This cover closes the top half of a drone's body against rain and sun; a metal frame inside carries all loads. The datum is the drone's centre at the seam. The lower shell's edge is at z = −1, and a sponge strip 3 mm thick must be squeezed to 2 between the two. Four arms leave at 45° to the body's axes, each through a collar with a 34 mm spigot between 308 and 314 mm from the centre. Battery door frames close the sides at x = ±224. Twelve posts have shoulders at z = 80.4 and 5 mm spigots, which reach the lid's underside at z = 83.4, at (±158, ±52), (±140, ±153) and (±53, ±176); a lid of 340 × 380 mm is screwed to them over a foam gasket. The electronics are reached through an opening of at least 280 × 320 mm. The nose needs a 20 mm port at z = 37, with holes for the four 2.9 mm screws of its cover, 30 mm apart across and 34 mm apart up the slope, and an 8 mm cable hole at x = −88, z = 68. 100 a year.

The shell carries no flight load, so it can be thin plastic. At 100 a year a one-sided forming tool is far cheaper than an injection mould more than half a metre across, so I thermoform it. ASA stands up to sunlight.

- The wall is 1.6 mm, which brings the deck's top to 82 mm over the posts' shoulders. The screws then clamp metal, not plastic, through 5.5 mm holes.
- The body is a round cushion with four horns that narrow to the collars. Blends of 40 mm join them, so the sheet isn't drawn into sharp corners.
- The raised deck has 4° of draft to leave the tool, and a 6 mm edge radius.
- The hatch is 292 × 332 mm with clipped corners. The rim left around it carries the gasket and all twelve screws.
- The edge is trimmed at z = 1, which leaves the 2 mm seam for the strip. Hatch, port and screw holes are cut after forming.

The part in FreeCAD (millimetres):

```python
"""Upper shell."""

import math
import FreeCAD as App
import Part
from FreeCAD import Vector

ARM_ANGLES = (45, 135, 225, 315)  # rear right, rear left, front left, front right
CLEAR = {3: 3.4, 4: 4.5, 5: 5.5}
SHELL_WALL, SHELL_SEAM = 1.6, 2
SAUCER_R, SAUCER_RIM, SAUCER_H = 250, 96, 73  # outer radius; half axes of the elliptic rim
HORN_ROWS = ((205, 50), (262, 41), (312, 20))  # x, radius
HORN_START, HORN_TIP, HORN_END, HORN_BLEND = 195, 314, 322, 40
DECK_PLAN, DECK_H, DECK_EDGE = (179, 199, 141, 131, 40), 82, 6  # plan: half width, half length, ends of the straights, corner
DECK_DRAFT, DECK_ROOT = 4, 4
HATCH_INSET = 33
OUTLET_X, OUTLET_Z, OUTLET_D = -88, 68, 8
PORT_Z = 37
PORT_BACK = 11
PORT_D = 20
PORT_SCREWS = [(x, y) for x in (-15, 15) for y in (-17, 17)]
LID_SCREWS = [(sx * x, sy * y) for sx in (-1, 1) for sy in (-1, 1) for x, y in ((158, 52), (140, 153), (53, 176))]
SPIGOT_HOLE = 5.5
DOOR_X = 224

LEAN = math.tan(math.radians(DECK_DRAFT))


def octagon(plan, inset=0, z=0):
    """The eight-sided plan of the deck and, inset, of the hatch."""
    half_x, half_y, end_x, end_y, corner = plan
    points = [Vector(x, y, z) for x, y in (
        (half_x, -end_y), (half_x, end_y), (end_x, half_y), (-end_x, half_y),
        (-half_x, end_y), (-half_x, -end_y), (-end_x, -half_y), (end_x, -half_y))]
    radius = corner - inset
    arcs = []
    for i, point in enumerate(points):
        before = (point - points[i - 1]).normalize()
        after = (points[(i + 1) % len(points)] - point).normalize()
        # outward normals of the two sides that meet here
        n1 = Vector(before.y, -before.x, 0)
        n2 = Vector(after.y, -after.x, 0)
        center = point - (n1 + n2) * (corner / (1 + n1.dot(n2)))
        arcs.append((center + n1 * radius, center + (n1 + n2).normalize() * radius, center + n2 * radius))
    edges = []
    for i, (start, middle, end) in enumerate(arcs):
        edges.append(Part.LineSegment(arcs[i - 1][2], start).toShape())
        edges.append(Part.Arc(start, middle, end).toShape())
    return Part.Wire(edges)


def saucer(wall=0):
    flat, height = SAUCER_R - SAUCER_RIM, SAUCER_H - wall
    low, high = Vector(flat, 0, -height), Vector(flat, 0, height)
    rim = Part.Ellipse(Vector(SAUCER_R - wall, 0, 0), high, Vector(flat, 0, 0))
    profile = Part.Wire([
        Part.LineSegment(Vector(0, 0, -height), low).toShape(),
        Part.ArcOfEllipse(rim, -math.pi / 2, math.pi / 2).toShape(),
        Part.LineSegment(high, Vector(0, 0, height)).toShape(),
        Part.LineSegment(Vector(0, 0, height), Vector(0, 0, -height)).toShape(),
    ])
    return Part.Face(profile).revolve(Vector(0, 0, 0), Vector(0, 0, 1), 360)


def horn_radius(x, wall=0):
    arc = Part.Circle(*[Vector(row[0], row[1], 0) for row in HORN_ROWS])
    return arc.Center.y + math.sqrt((arc.Radius - wall) ** 2 - (x - arc.Center.x) ** 2)


def horn_side(wall):
    """Half a horn's plan."""
    root, middle, end = [Vector(x, horn_radius(x, wall), 0) for x in (HORN_START, HORN_ROWS[1][0], HORN_END)]
    sides = Part.makePolygon([end, Vector(HORN_END, 0, 0), Vector(HORN_START, 0, 0), root])
    return Part.Face(Part.Wire([Part.Arc(root, middle, end).toShape()] + sides.Edges))


def cushion(wall):
    """The saucer with the four horns that blend into the arms."""
    horn = horn_side(wall).revolve(Vector(0, 0, 0), Vector(1, 0, 0), 360)
    part = saucer(wall).fuse([horn.rotated(Vector(0, 0, 0), Vector(0, 0, 1), angle) for angle in ARM_ANGLES])
    seams = [e for e in part.Edges if isinstance(e.Curve, Part.BSplineCurve)]
    return part.makeFillet(HORN_BLEND + wall, seams)


def body(plan, height, edge, wall):
    """The cushion with its raised deck; with a wall, the room inside."""
    top = height - wall
    deck = Part.makeLoft([octagon(plan, wall), octagon(plan, wall + top * LEAN, top)], True, True)
    deck = deck.makeFillet(edge - wall, [e for e in deck.Edges if e.CenterOfMass.z > top - 0.01])
    part = cushion(wall).fuse(deck)
    # the line where the deck rises from the cushion
    root = [e for e in part.Edges if all(SAUCER_H / 4 < v.Z < SAUCER_H for v in e.Vertexes)]
    return part.makeFillet(DECK_ROOT + wall, root)


def shell_trim():
    """The room to which the shell is trimmed: door openings and horn mouths."""
    z, height = SHELL_SEAM / 2, 2 * DECK_H
    room = Part.makeBox(2 * HORN_TIP, 2 * HORN_TIP, height, Vector(-HORN_TIP, -HORN_TIP, z))
    room = room.rotated(Vector(0, 0, 0), Vector(0, 0, 1), ARM_ANGLES[0])
    doors = [
        Part.makeBox(2 * SAUCER_H, 1.2 * SAUCER_R, height, Vector(x, -0.6 * SAUCER_R, z))
        for x in (DOOR_X, -DOOR_X - 2 * SAUCER_H)
    ]
    return room.cut(doors)


def on_saucer(x, z):
    """The placement that touches the saucer's front at x and z."""
    out = SAUCER_RIM * math.sqrt(1 - (z / SAUCER_H) ** 2)
    radius = SAUCER_R - SAUCER_RIM + out
    way = Vector(x, -math.sqrt(radius**2 - x**2), 0) * (1 / radius)
    x_dir = Vector(-way.y, way.x, 0)
    z_dir = (way * (out / SAUCER_RIM**2) + Vector(0, 0, z / SAUCER_H**2)).normalize()
    return App.Placement(way * radius + Vector(0, 0, z), App.Rotation(x_dir, z_dir.cross(x_dir), z_dir, "ZXY"))


def drill(place, diameter, length, x=0, y=0):
    """A hole's cylinder, centred on the placement's plane."""
    start = place.multVec(Vector(x, y, -length / 2))
    return Part.makeCylinder(diameter / 2, length, start, place.Rotation.multVec(Vector(0, 0, 1)))


PORT = on_saucer(0, PORT_Z)
OUTLET = App.Placement(
    Vector(OUTLET_X, OUTLET_Z * LEAN - DECK_PLAN[1], OUTLET_Z),
    App.Rotation(Vector(0, 0, 1), Vector(0, -1, LEAN)),
)

shell = body(DECK_PLAN, DECK_H, DECK_EDGE, 0).common(shell_trim())
shell = shell.cut(body(DECK_PLAN, DECK_H, DECK_EDGE, SHELL_WALL))
shell = shell.cut(Part.Face(octagon(DECK_PLAN, HATCH_INSET)).extrude(Vector(0, 0, 2 * DECK_H)))

holes = [
    Part.makeCylinder(SPIGOT_HOLE / 2, 3 * SHELL_WALL, Vector(x, y, DECK_H - 1.5 * SHELL_WALL))
    for x, y in LID_SCREWS
]
holes.append(drill(PORT, PORT_D, PORT_BACK * 2))
holes += [drill(PORT, CLEAR[3], PORT_BACK * 2, x, y) for x, y in PORT_SCREWS]
holes.append(drill(OUTLET, OUTLET_D, 4 * SHELL_WALL))
shell = shell.cut(holes)

result = shell
Part.show(result)
```
